- Closes the back of a 1:12 desk's case and keeps it square. It is glued to the top first, and the other boards are pushed against it.
- Datum: case centre x = 0, case lower edge z = 0, which is 37.5 above the ground.
- Side panels' inner faces: x = ±38.5. The top's rebate takes the panel's upper edge at z = 21.5.
- Floors and partitions end 3 mm inside the case's rear face.
- The lowest floors have their undersides at z = 7.5, from x = 21 outward each side; their whole rear edges need backing.
- Leg tenons touch the inner face from x = 36.8 outward, z = 0 to 7, and leg shoulders bear under the lower edge there.
- A chair seat 38 wide and 38 high pushes in below.
- Room humidity varies. 5,000 a year.

This panel sets the case's squareness and spans 77 mm between the sides, so it must not change width with the weather. Plywood 3 mm thick does that and fills the space behind the floors exactly. It is sawn to 77 x 21.5, and only the lower edge is routed.

That edge is raised 6 mm across the middle. The chair then has 43.5 mm of height at the back, while 1.5 mm of panel remains below the lowest floors, so their rear edges are fully backed. Towards each end the edge slopes down to z = 0, reaching it before x = 35. The full height there gives the leg tenons a glue face and the shoulders something to bear on. The curves have radii of 5 and 2 mm, easy for a small cutter.

The model, in CadQuery:

```python
"""Back panel, lying on its inner face: y here is the brief's z, and the thickness runs along z toward the rear."""

import cadquery as cq

HEIGHT, LEG_H, CASE_W, SIDE_T = 64, 37.5, 89, 6
TOP_T = 5
PANEL_T = 3
CASE_TOP = HEIGHT - TOP_T
CASE_H = CASE_TOP - LEG_H
SPAN = CASE_W - 2 * SIDE_T
ARCH = [(28, 6, 5), (34, 0, 2)]  # the back panel's lower edge


def both_halves(half):
    return half + [(-x, y, radius) for x, y, radius in half[::-1] if x]


lower_edge = ARCH
height = CASE_H

corners = both_halves(lower_edge + [(SPAN / 2, 0, 0), (SPAN / 2, height, 0)])

part = (
    cq.Workplane("XY")
    .polyline([corner[:2] for corner in corners])
    .close()
    .extrude(PANEL_T)
)
for x, y, radius in corners:
    if radius:
        part = (
            part.edges("|Z")
            .edges(cq.selectors.NearestToPointSelector((x, y, PANEL_T / 2)))
            .fillet(radius)
        )

result = part
```
